- Locks a drone's folding arm open and is released by a finger. All positions lie along the pin's axis, y, from the arm's centre line.
- It slides in a 6 mm bore, open at y 27. A pocket interrupts the bore from y 17 to 24.8.
- The arm's tongue fills y 17.5 to 23 in that pocket. Its keyhole narrows from 5.6 to 4.1 mm at 8° a side and opens into a 3.4 mm slot, by which the tongue leaves.
- The tongue pulls sideways with up to 910 N and must have no play.
- A 5.4 mm spring pushes outward at y 3, with 10 N.
- A 3 mm screw tip at y 9, 1.8 mm above the axis, is there to keep the pin in and limit its stroke.
- The user must see whether it is home. Nothing may pass y 40.
- Mist and grit; 1,800 a year.

A taper removes play, so the pin wedges in the keyhole with the same 8° a side. It is turned from 420 stainless, hardened and ground, because the cone rubs on the tongue at every latching.

The body is 5.96 mm in the 6 mm bore. The cone starts at y 16.3, 1.2 mm before the tongue, which leaves travel for tolerance and wear, and ends at 20.5. The load acts about 2.7 mm beyond the start of the cone, where the bore stops supporting the pin: 910 N x 2.7 mm on a 5.96 mm section gives 118 MPa, which is low for hardened steel.

Beyond the cone a 3 mm stem passes the slot. The cone must move 3 mm to clear the tongue; a notch round the screw's tip allows 3.6 mm and stops the pin both ways.

The button is 8 mm long and ends at y 36.5. With the pin home, 1.5 mm of thin stem shows behind it. If the stem is hidden, the arm isn't locked. A stem in sight is no proof by itself: with the tongue out of the pocket, the spring pushes the pin 1.2 mm past home, where the notch stops it, and 2.7 mm shows. The user must also see that the hinge is shut.

The part in FreeCAD (millimetres):

```python
"""Latch pin. Its self-locking taper wedges in the tongue's keyhole; pressed in, its stem lets the tongue go. With the hinge shut, the stem shows behind the button when the pin is home.
The keeper screw's tip runs in the notch.
The pin is drawn along Z: z here is the brief's y, from the same zero, and X points up, to the screw."""

import math
import FreeCAD as App
import Part
from FreeCAD import Vector

PIN_PLAY = 0.04
LATCH_D = 6
LATCH_STEM = 3
LATCH_HEAD = (28.5, 36.5)
LATCH_TAPER, LATCH_GRIP, LATCH_RESERVE, LATCH_TRAVEL = 8, 3, 1.2, 3.6  # half angle, length in the keyhole, travel left for tolerance and wear, stroke
LATCH_TAIL, LATCH_FLAT = 3, 1.3
KEEPER_Y = 9
TONGUE_Y = (17.5, 23)


def block(x, y, z):
    return Part.makeBox(x[1] - x[0], y[1] - y[0], z[1] - z[0], Vector(x[0], y[0], z[0]))


def both(size):
    return -size / 2, size / 2


def spun(profile):
    """Revolves a list of (diameter, z) about Z."""
    points = [Vector(d / 2, 0, z) for d, z in profile]
    section = Part.Face(Part.makePolygon(points + points[:1]))
    return section.revolve(Vector(0, 0, 0), Vector(0, 0, 1), 360)


LATCH_LAND = LATCH_D - PIN_PLAY
TAPER_Y = (TONGUE_Y[0] - LATCH_RESERVE, TONGUE_Y[0] + LATCH_GRIP)


def taper_at(y):
    """The diameter of the latch pin's taper, and of the keyhole's flanks that it bears on."""
    return LATCH_LAND - 2 * (y - TAPER_Y[0]) * math.tan(math.radians(LATCH_TAPER))


KEEPER_NOTCH = (KEEPER_Y - 1.5 - LATCH_RESERVE, KEEPER_Y + 1.5 + LATCH_TRAVEL)
LATCH_PROFILE = [(LATCH_LAND - 0.8, LATCH_TAIL), (LATCH_LAND, LATCH_TAIL + 0.4), *[(taper_at(y), y) for y in TAPER_Y], (LATCH_STEM, TAPER_Y[1]),
                 (LATCH_STEM, LATCH_HEAD[0]), (LATCH_LAND, LATCH_HEAD[0]), (LATCH_LAND, LATCH_HEAD[1] - 1), (LATCH_LAND - 2, LATCH_HEAD[1])]


def solid_of(profile):
    return [(0, profile[0][1]), *profile, (0, profile[-1][1])]


pin = spun(solid_of(LATCH_PROFILE))
pin = pin.cut(block((LATCH_FLAT, LATCH_D), both(LATCH_D), KEEPER_NOTCH))

result = pin
Part.show(result)
```
